Design the yoke that closes a transformer core.
- Job: take the flux from the middle leg's end and return it to two outer legs. Peak flux in the middle leg is 1.33 mWb at 50 Hz, and half goes each way. Keep the average across the yoke below 1.4 T.
- Mating face: three leg ends in one plane, 37.5 mm thick. From the centreline, the middle leg reaches 14 mm each way, and the outer legs run from 28 to 42 mm. All three must touch.
- The joint is permanent, made along the two outer edges only, since coils fill the space between the legs.
- One M4 screw for the mounting feet passes through the yoke, 7 mm behind the mating face and 35 mm below the centreline.
- The back face takes a welded earth terminal, 6.3 mm wide, at mid-height. It must connect to bare metal.
- Yearly need: 10,000.

Each half of the yoke carries 0.665 mWb. A bar 14 mm wide with 36 mm of steel has 504 mm², which gives 1.32 T, inside the limit. It is 84 mm long, to end flush with the outer legs.

I build it from 72 sheets of 0.5 mm M400-50A, stamped, then clamped together until the TIG seams bind them, because a solid bar would heat up from eddy currents. The stack is 37.5 mm thick like the legs.

The mating face is plain and straight, so all three legs can seat before welding. At both outer edges of that face the outline is sunk 0.6 mm, half of a shallow groove for the TIG seam. The arc also melts away the corners at the ends of each seam.

A 4.5 mm hole passes the M4 screw and leaves 4.75 mm of steel to the front and back faces. Its twin above the centreline stays empty and lets the bare stack be laid either way up, but only until the earth terminal is welded on: its blade must point to the rear. The back stays flat with its sheet edges bare, so the earth terminal can be welded straight across them.

CAD program (CadQuery, mm):

```python
"""I stack. The origin is the middle of the closed core: the mating face lies at x = -21 and looks to +X, and Z runs up the yoke."""

import cadquery as cq

CORE_H, CORE_W, LEG, WINDOW_L = 84, 70, 14, 42
STACK = 37.5
SHEETS = 72
LINE_EVERY, LINE_W, LINE_DEPTH = 3, 0.25, 0.25  # die roll and break of the blanked edges, as one line for three sheets
HOLE_D, HOLE_X, HOLE_Z = 4.5, 28, 35
SEAM_W, SEAM_DEPTH = 5, 0.6
CRATER_R, CRATER_OUT = 4.5, 2.2  # the arc melts the corner away at each end of a seam; drawn into the stacks

joint = -WINDOW_L / 2
seam_r = SEAM_W**2 / (8 * SEAM_DEPTH) + SEAM_DEPTH / 2

stack = (
    cq.Workplane("XZ", origin=(-HOLE_X, 0, 0))
    .rect(LEG, CORE_H)
    .rarray(1, 2 * HOLE_Z, 1, 2)
    .circle(HOLE_D / 2)
    .extrude(STACK / 2, both=True)
)

# the sunken weld seams, stamped in
seams = (
    cq.Workplane("XZ", origin=(joint, 0, 0))
    .rarray(1, CORE_H + 2 * (seam_r - SEAM_DEPTH), 1, 2)
    .circle(seam_r)
    .extrude(STACK, both=True)
)
craters = (
    cq.Workplane("YZ", origin=(joint, 0, 0))
    .rarray(STACK + 2 * CRATER_OUT, CORE_H + 2 * CRATER_OUT, 2, 2)
    .sphere(CRATER_R)
)

# Lines between the sheets
lines = (
    cq.Workplane("XY")
    .pushPoints([(0, STACK * (n / SHEETS - 0.5)) for n in range(LINE_EVERY, SHEETS, LINE_EVERY)])
    .box(CORE_W, LINE_W, CORE_H)
    .cut(cq.Workplane("XY").box(CORE_W - 2 * LINE_DEPTH, STACK, CORE_H - 2 * LINE_DEPTH))
)

result = stack.cut(seams).cut(craters).cut(lines)
```
